We need the small piece that carries a suction cup on the end of a sprung plunger and brings it vacuum.

The plunger's head ends in a flat face, 9 mm across, with an M5 thread 7.1 mm deep; a sealing washer 7.5 mm across and 0.5 mm thick when squeezed goes between. The rubber cup has a neck 5 mm long with a 5 mm bore, which widens to at least 6.8 mm behind it. Cups wear out, so a technician must be able to pull one off and push a new one on by hand, while the nipple stays put.

The vacuum is -0.6 bar. The biggest cup pulls 32 N straight, and the moulding's weight and acceleration add 7 N sideways at the lip, 24 mm ahead of the head's face. Four per tool makes 80 a year.

The nipple needs spanner flats, a thread and a round barb on one axis, so I turn it from 8 mm hexagon bar in 6061-T6. The hexagon is left only as a 4.5 mm collar, whose flat back squeezes the washer.

The barb's neck is 5.2 mm in diameter and 5 mm long, a light stretch fit in the cup's 5 mm bore. Behind it a 6.5 mm bead snaps into the wider part of the cup, and its taper lets a new cup slide on by hand.

The M5 stud is 6.3 mm long and, with the washer in place, ends short of the thread's bottom. A 2 mm bore carries the vacuum. The weakest place is the 3.8 mm thread relief around that bore: 7 N × 24 mm / 5 mm³ = 34 MPa in bending, plus 32 N / 8.2 mm² = 4 MPa in tension. Both are small for this alloy.

CAD program (CadQuery, mm):

```python
"""Cup nipple."""

import math

import cadquery as cq

RELIEF = {5: (3.8, 1.3), 6: (4.6, 1.5)}  # at the root of a stud: diameter, length
NIPPLE_AF, NIPPLE_L = 8, 4.5
NIPPLE_STUD, NIPPLE_BORE, BARB_D, BARB_L, BEAD_D, BEAD_L = 6.3, 2, 5.2, 5, 6.5, 2.5


def stud(z, length, way, d=5):
    """(radius, z) of a threaded stud from its tip to its shoulder at z, with chamfer and relief."""
    r, neck = RELIEF[d][0] / 2, z + way * RELIEF[d][1]
    return [(d / 2 - 0.6, z + way * length), (d / 2, z + way * (length - 0.6)), (d / 2, neck), (r, neck), (r, z)]


NIPPLE_HEX = [(NIPPLE_AF / 2 - 0.1, 0), (NIPPLE_AF / 2 + 0.7, 0.8), (NIPPLE_AF / 2 + 0.7, NIPPLE_L - 0.8), (NIPPLE_AF / 2 - 0.1, NIPPLE_L)]
NIPPLE_BEAD = [(r, NIPPLE_L + BARB_L + z) for r, z in ((BEAD_D / 2, 0), (BEAD_D / 2, 0.8), (BARB_D / 2 - 0.4, BEAD_L))]

bore, tip = NIPPLE_BORE / 2, NIPPLE_L + BARB_L + BEAD_L

hexagon = (
    cq.Workplane("XY", origin=(0, 0, -NIPPLE_STUD))
    .polygon(6, NIPPLE_AF / math.cos(math.pi / 6))
    .extrude(NIPPLE_STUD + tip)
)

result = (
    cq.Workplane("XZ")
    .polyline([(bore, -NIPPLE_STUD), *stud(0, NIPPLE_STUD, -1), *NIPPLE_HEX, (BARB_D / 2, NIPPLE_L), (BARB_D / 2, NIPPLE_L + BARB_L), *NIPPLE_BEAD, (bore, tip)])
    .close()
    .revolve(360, (0, 0, 0), (0, 1, 0))
    .intersect(hexagon)
)
```
